A white trim band runs up each column of our gait trainer and needs a hidden support where the column starts to bend into the arch. Take as datum the line where the band's back, carried on, would meet the front face of the grey column cover. The two faces open from it at 50°. The band is 90 mm wide and stops 2.6 mm short of that line, which leaves an open gap of 2 mm to the cover; its free edge lies 92 mm from the line. The cover's face reaches 55 mm from it. Between their far edges the space is open to the inside of the column. Both neighbours are 3 mm ABS and nearly flat here.

The support ties the band to the cover. Assume that it alone resists a hand pulling the band's free edge outward with 50 N. Nothing may show on the outside. The cover is already mounted when the support goes in, and the band follows from the front. Indoor use, wiped with disinfectant. Two a machine, ten a year.

Nothing may show, and both neighbours are ABS, so I cement an ABS block into the corner. Ten a year justify no mould. Five straight saw cuts in 12 mm sheet make the piece.

Its two working edges stand at 50°. One runs about 57 mm along the band, to support most of the 90 mm width. The other runs 29.5 mm along the cover. Every edge is set back 0.16 mm, which leaves room for cement on both sides.

With its full point, the block would stand 2.3 mm past the band's edge and show in the gap. So the fifth cut takes the point off 4 mm back, square to the cover's edge. That costs some 6 mm of the joint on the band. The reach along the cover is drawn 34 mm long, so that the joint there still gets its 29.5 mm. The sawn end still faces the 2 mm gap, 2.7 mm behind the band's edge, where a light block would be seen. So I take black sheet, like the dark inside of the column behind it.

The cover joint is the smaller one. A pull of 50 N at the band's free edge acts about 80 mm from its middle, so 4,000 N mm on a joint of 12 × 29.5 mm gives some 2.3 MPa at its end. I'd prove that on a test piece. Towards the band's free edge the block tapers to just under 10 mm high; the space behind it is open.

CAD program (build123d, mm):

```python
"""Neck cleat."""

import functools
import math
from itertools import accumulate
from build123d import *

SKIRT = 35  # lower edge of all covers above the floor
RUN_OFF = 60  # the bodies that the covers are cut from run on by this past a trimmed edge
BUTT = 0.16
LEAN, SHOULDER = 22, 39  # columns from upright; shoulders from level
Y_GREY = 920
Y_SIDE = 830
Y_CREASE = 775
GREY_DRAFT = 2.5
WHITE_DRAFT = 2.5
GREY_R = 16
GROOVE_R = 28
COLUMN = Rot(0, LEAN, 0)  # frame of the columns: its x is square to them ("n"), its z runs along them ("a")
N_GREY, N_WHITE = -1114.5, -1040.3  # front faces of the columns, at the crease
BAND = Plane(Rot(0, 0, 47) * Rot(0, 99, 0) * Rot(0, 0, 218))  # the band along the arch lies nearly in this plane
LOW = SKIRT - RUN_OFF
BACK = [(-876, 2092, 700), (-1507, 532, 456), (-1133, LOW, 0)]
GREY_FRONT = [(-380, LOW, 0), (-905, 735, 285), (-415, 1948, 450), (-103, 2206, 120), (260, 2206, 0)]
GREY_SIDE = GREY_FRONT + [(260, 2320, 0)] + BACK
LINER_FRONT = [(-509, 1517, 0), (-354, 1901, 330), (-72, 2100, 80), (260, 2100, 0)]
GREY_ARCH, BAND_ARCH = (Y_GREY, 1735, 420, SHOULDER), (Y_SIDE, 1692, 330, SHOULDER)
CREASE_ARCH = (Y_CREASE, 1652, 275, SHOULDER)
A_CROWN, CROWN_R = 1935, 150  # top of the opening
GROOVE = (120, 44, 28)
COLUMN_STRIP = [(-893, 175), (-1197, 626, 330), (-742, 1752)]


def sin(angle):
    return math.sin(math.radians(angle))


def cos(angle):
    return math.cos(math.radians(angle))


def tan(angle):
    return math.tan(math.radians(angle))


def path(corners, grow=0.0, closed=True):
    """Straights and arcs through (u, v, radius) corners; a closed one runs counter-clockwise and may be grown outward."""
    points, bends = [Vector(*c[:2]) for c in corners], []
    for k, p in enumerate(points):
        a, b = (p - points[k - 1]).normalized(), (points[(k + 1) % len(points)] - p).normalized()
        if not closed and k in (0, len(points) - 1):
            bends.append((p, p, p))
            continue
        turn = math.atan2(a.cross(b).Z, a.dot(b))
        out = Vector(a.Y + b.Y, -a.X - b.X).normalized()
        p += out * (grow / math.cos(turn / 2))
        r = corners[k][2] if len(corners[k]) > 2 else 0
        r = r and max(r + math.copysign(1, turn) * grow, 0)
        leg = r * abs(math.tan(turn / 2))
        bends.append((p - a * leg, p - out * math.copysign(r / math.cos(turn / 2) - r, turn), p + b * leg))
    edges = []
    for k, (start, middle, end) in enumerate(bends):
        if (end - start).length > 1e-6:
            edges.append(Edge.make_three_point_arc(start, middle, end))
        onward = bends[(k + 1) % len(bends)][0]
        if (closed or k < len(bends) - 1) and (onward - end).length > 1e-6:
            edges.append(Edge.make_line(end, onward))
    return Wire(edges)


def outline(corners, grow=0.0):
    """A face with those corners, in either order."""
    area = sum(p[0] * q[1] - p[1] * q[0] for p, q in zip(corners, corners[1:] + corners[:1]))
    return Face(path(corners if area > 0 else corners[::-1], grow))


def side_plane(y):
    """Sketch plane at y on which (u, v) is (x, z)."""
    return Plane.XZ.offset(-y)


def drafted(prism, base, slope):
    return prism.draft(prism.faces().filter_by(base, reverse=True), base, math.degrees(math.atan(slope)))


def across(corners, y0, y1, grow0=0.0, grow1=None):
    """A side view drawn out from y0 to y1, with draft if it grows."""
    prism = Solid.extrude(side_plane(y0) * outline(corners, grow0), (0, y1 - y0, 0))
    return prism if grow1 is None else drafted(prism, Plane((0, y0, 0), z_dir=(0, 1, 0)), (grow0 - grow1) / (y1 - y0))


def arch(shape, grow=0.0, top=2600):
    """All that lies inside an arch, as a prism square to the columns."""
    y, a, radius, slope = shape
    reach = min((top - a) / tan(slope), y + 100)
    corners = [(-400, -800), (y, -800), (y, a, radius), (y - reach, a + reach * tan(slope), CROWN_R * (top == A_CROWN)), (-400, a + reach * tan(slope))]
    return COLUMN * Solid.extrude(Plane.YZ.offset(-1900) * outline(corners, grow), (2100, 0, 0))


def seams(solid, one, other):
    """The edges of a solid that lie on the skins of two other shapes."""
    skins = [Shell(s.faces()) if isinstance(s, Solid) else s for s in (one, other)]
    return [e for e in solid.edges() if all(s.distance_to(e @ u) < 0.01 for s in skins for u in (0.3, 0.7))]


def at_y(solid, y):
    return [e for e in solid.edges() if all(abs((e @ u).Y - y) < 0.01 for u in (0, 0.5, 1))]


def strip_face(corners, width):
    return Face(path(corners, closed=False).offset_2d(width / 2))


def groove(corners, size, y, inward, inset):
    """The cutter of a V groove along a side view, in a face at y."""
    rim, floor, depth = size
    spread = (rim - floor) / depth
    wider = 2 * inset * math.tan(math.atan(2 / spread) / 2)
    levels = [(y + inward * (depth + inset), floor + wider), (y + inward * (inset - 2), floor + wider + spread * (depth + 2))]
    return Solid.make_loft([(side_plane(v) * strip_face(corners, w)).outer_wire() for v, w in levels], ruled=True)


def grooved(body, corners, size, y, inward, inset):
    cutter = groove(corners, size, y, inward, inset)
    body = (body - cutter).solid()
    body = body.fillet(min(GROOVE_R, size[2]) - inset, seams(body, cutter, Face(Plane.XZ.offset(-y - inward * inset))))
    return body.fillet(8 + inset, at_y(body, y + inward * (size[2] + inset)))


@functools.cache
def grey_body(inset, y0):
    """Column and shoulder in one, from y0 outward."""
    y1 = Y_GREY + 10
    side = across(GREY_SIDE, y0, y1, *((Y_CREASE - y) * tan(GREY_DRAFT) - inset for y in (y0, y1)))
    roof = arch(GREY_ARCH, -inset)
    body = (side & roof).solid()
    rims = [e for e in seams(body, side, roof) if (e @ 0.5).Y > y0 + 1 and (e @ 0.5).X < 250 and (e @ 0.5).Z > 0]
    return grooved(body.fillet(GREY_R - inset, rims), COLUMN_STRIP, GROOVE, Y_GREY, -1, inset)


def arch_y(shape, a):
    """Half width of an arch at a."""
    y, corner, radius, slope = shape
    rise = a - corner + radius * tan(45 - slope / 2)
    if rise < radius * cos(slope):
        return y - radius + math.sqrt(radius**2 - max(rise, 0) ** 2)
    return y - (a - corner) / tan(slope)


def band_edge(front, shape, shift):
    """Points along which a front face meets an arch; shift gives that face's move at a point's y, from its normal."""
    points = []
    for edge, count in zip((Plane.XZ * path(front, closed=False)).edges(), (8, 7, 4, 3, 4)):
        for k in range(count):
            on, way, y = edge @ (k / count), edge % (k / count), Y_CREASE
            for _ in range(6):
                point = on + shift(y, Vector(way.Z, 0, -way.X))
                y = arch_y(shape, point.X * sin(LEAN) + point.Z * cos(LEAN))
            points.append(Vector(point.X, y, point.Z))
    return points


def band_rails(wider=0.0):
    """The two edges of the back of the white band, in its own frame."""
    start = lambda n: (n * cos(LEAN) + 400 * sin(LEAN), 400 * cos(LEAN) - n * sin(LEAN), 0)
    inner = band_edge([start(N_WHITE)] + LINER_FRONT[1:], (Y_CREASE + 1.2, *CREASE_ARCH[1:]), lambda y, out: Vector((y - Y_CREASE) * tan(WHITE_DRAFT) / cos(LEAN), 0, 0) - out * 4)
    outer = band_edge([start(N_GREY)] + GREY_FRONT[2:], BAND_ARCH, lambda y, out: out * ((Y_CREASE - y) * tan(GREY_DRAFT) + 2))
    steps = [0, *accumulate((b - a).length for a, b in zip(inner, inner[1:]))]
    return [Edge.make_spline([BAND.to_local_coords(p + (p - q) * wider) for p, q in zip(one, other)], parameters=steps) for one, other in ((inner, outer), (outer, inner))]


X, Y, Z = Vector(1, 0, 0), Vector(0, 1, 0), Vector(0, 0, 1)


def aim(origin, z_dir, x_dir=None):
    z_dir = Vector(z_dir).normalized()
    x_dir = Vector(x_dir) if x_dir is not None else Y if abs(z_dir.Y) < 0.9 else X
    return Plane(Vector(origin), x_dir=x_dir - z_dir * x_dir.dot(z_dir), z_dir=z_dir).location


def spot(frame, *point):
    return (frame * Pos(*point)).position


def turned_by(frame, way):
    return spot(frame, *way) - frame.position


def normal(place):
    return place.z_axis.direction


def polar(radius, angle):
    return Vector(radius * cos(angle), radius * sin(angle))


def heading(way):
    return math.degrees(math.atan2(way.Y, way.X))


def reach(point, way, face):
    """Where a line meets the plane of a place."""
    return point + way * ((face.position - point).dot(normal(face)) / way.dot(normal(face)))


CLEAT_T = 12  # black sheet, since the sawn end faces the gap beside the band
ARCH_CLEATS, ARCH_CLEAT = {"Neck cleat": 0.55, "Shoulder cleat": 0.67, "Arch cleat": 0.79, "Crown cleat": 0.91}, (64, 34)  # share of the band's length; reach along the band and along the grey cover
CLEAT_END = 4.2  # so far along the grey cover the point is sawn off, to stay out of the gap beside the band


def plate(face, thickness):
    extrude(Pos(0, 0, -thickness / 2) * face, thickness, dir=Z)


@functools.cache
def cleat_seat(name):
    """A cleat's frame in the corner between band and grey cover, with x along the band's back; and the angle of that corner."""
    inner, outer = (BAND.location * rail for rail in band_rails())
    corner, along = outer @ ARCH_CLEATS[name], outer % ARCH_CLEATS[name]
    frame = aim(corner, along, reach(inner.distance_to_with_closest_points(corner)[1], along, aim(corner, along)) - corner)
    frame *= Rot(180 * (turned_by(frame, Y).dot(BAND.z_dir) > 0), 0, 0)
    skin = Shell(grey_body(0, 200).faces())
    near, far_point = (spot(frame.inverse(), *skin.distance_to_with_closest_points(spot(frame, *p))[1]) for p in ((4, 2), (25, 20)))
    return frame * Pos(near.X - near.Y / tan(heading(far_point - near)), 0), heading(far_point - near)


name = "Neck cleat"

(along_band, along_cover), angle = ARCH_CLEAT, cleat_seat(name)[1]
with BuildPart() as part:
    plate(outline([(CLEAT_END / cos(angle), 0), (along_band, 0), (along_band, 10), *(tuple(polar(u, angle))[:2] for u in (along_cover, CLEAT_END))], -BUTT), CLEAT_T)

result = part.part
```
